Lower right side panel of a floor-standing machine, removable for service; 300 a year. Positions: (mm behind the midline, mm above the floor).

It fills the side between the front cover at -546 and the rear cover at 591, from 112 up to 645; the upper cover begins at 655. Behind it are M4 threads in the frame at -440, 124 and 540, height 585, and in the floor tray at -520, -105 and 470, height 181.

Through it pass:
- an air unit, -476 to -285, from 335 down to 55
- 40 mm lifting bars at (-329, 540), (451, 540), held in the frame's 45 mm sockets, which are 91 deep and begin 12 inside the panel
- air of three 120 mm fans at (-200, 400), (40, 305), (230, 305), M4 at (52.5, 52.5) and (-52.5, -52.5) from each centre
- 25 mm glands at (460, 270), (385, 262)
- a socket panel's 52 x 76 body at (-492, 415), M4 at (36, 50) and (-36, -50) from it
- a 6 mm lead at (-505, 307), its socket's M4 31 above and below

The M4 screws of the socket panel and of the lead's socket go into nuts welded behind the panel. The mains cable comes in at (460, 270), so the panel has its own earth tab, welded inside at (135, 330).

People lean on it.

One sheet of 2 mm steel, 1,133 x 533, carries all these openings; a laser cuts them in one go, whatever their number. It is then bent, four M4 nuts and the earth tab are welded on, and it is powder coated with threads and tab masked.

The air unit hangs lower than the panel, so its opening is a notch that runs out at the bottom edge, 197 wide and up to 338. The panel goes on and off over the unit, with only 1 mm to spare at the unit's front end. Behind the notch, the bottom edge is turned in by 22 mm, which stiffens the long free edge against a boot. Six M4 button screws hold the panel, three into the frame and three into the tray.

Fan holes are 114, which leaves sheet for the screws. The lifting holes are 50, so a 40 mm bar goes in without scraping paint. Under load it stays clear too: it rises 2.5 in the frame's 45 socket, and its tilt lifts it 0.8 more at the panel, which leaves 1.7 of the 5 above it. In a hole of 45, like the socket, it would press 0.8 into the edge. Glands get 26, the socket panel's body 56 x 80, and the lead 20.

The part in CadQuery (millimetres):

```python
"""Right panel."""

import math
import cadquery as cq

SIDES = (-1, 1)
CLEARANCE_D = {4: 4.5}

SHEET = 2
HALF = 650
SKIRT = 100
WAIST = 645
LOW_SEAMS = (-545, 590)
LIFTING_POINTS = [(-329, 540), (451, 540)]
LIFTING_D = 45
FANS, AIR_UNIT_AT, LINK_BOX_AT, INLET_AT = [(-200, 400), (40, 305), (230, 305)], (-380, 290), (-505, 307), (460, 270)  # y, z
NETWORK_AT, SPARE_INLET_AT = (-492, 415), (385, 262)
PANEL_FRAME, PANEL_TRAY = [(y, 585) for y in (-440, 124, 540)], [(-520, 181), (-105, 181), (470, 181)]
FAN_BOLTS = [(y + s * 52.5, z + s * 52.5) for y, z in FANS for s in SIDES]
LINK_BOX_BOLTS = [(LINK_BOX_AT[0], LINK_BOX_AT[1] + s * 31) for s in SIDES]
NETWORK_BOLTS = [(NETWORK_AT[0] + s * 36, NETWORK_AT[1] + s * 50) for s in SIDES]

y, z = AIR_UNIT_AT
notch = (y - 97, y + 100, z + 48)
y0, y1, low = LOW_SEAMS[0] + 1, LOW_SEAMS[1] - 1, SKIRT + 12

# Bottom flange, bent to an inside radius of SHEET
outer = 2 * SHEET
bend_x, bend_z = HALF - outer, low + outer
c = math.sqrt(0.5)
flange = (
    cq.Workplane("XZ", origin=(0, notch[1], 0))
    .moveTo(HALF - 22, low)
    .lineTo(bend_x, low)
    .threePointArc((bend_x + outer * c, bend_z - outer * c), (HALF, bend_z))
    .lineTo(HALF - SHEET, bend_z)
    .threePointArc((bend_x + SHEET * c, bend_z - SHEET * c), (bend_x, low + SHEET))
    .lineTo(HALF - 22, low + SHEET)
    .close()
    .extrude(-(y1 - notch[1]))
)

corners = [
    (notch[1], bend_z), (y1, bend_z), (y1, WAIST), (y0, WAIST),
    (y0, low), (notch[0], low), (notch[0], notch[2]), (notch[1], notch[2]),
]
panel = (
    cq.Workplane("YZ", origin=(HALF, 0, 0))
    .polyline(corners)
    .close()
    .extrude(-SHEET)
    .union(flange)
)

panel = (
    panel
    .pushPoints(LIFTING_POINTS)
    .hole(LIFTING_D + 5, SHEET)  # wider than the frame's sockets, in which a loaded bar rises and tilts
    .pushPoints([LINK_BOX_AT])
    .hole(20, SHEET)
    .pushPoints(FANS)
    .hole(114, SHEET)
    .pushPoints([INLET_AT, SPARE_INLET_AT])
    .hole(26, SHEET)
    .pushPoints([NETWORK_AT])
    .rect(56, 80)
    .cutBlind(-SHEET)
    .pushPoints(PANEL_FRAME + PANEL_TRAY + LINK_BOX_BOLTS + FAN_BOLTS + NETWORK_BOLTS)
    .hole(CLEARANCE_D[4], SHEET)
)

result = panel
```
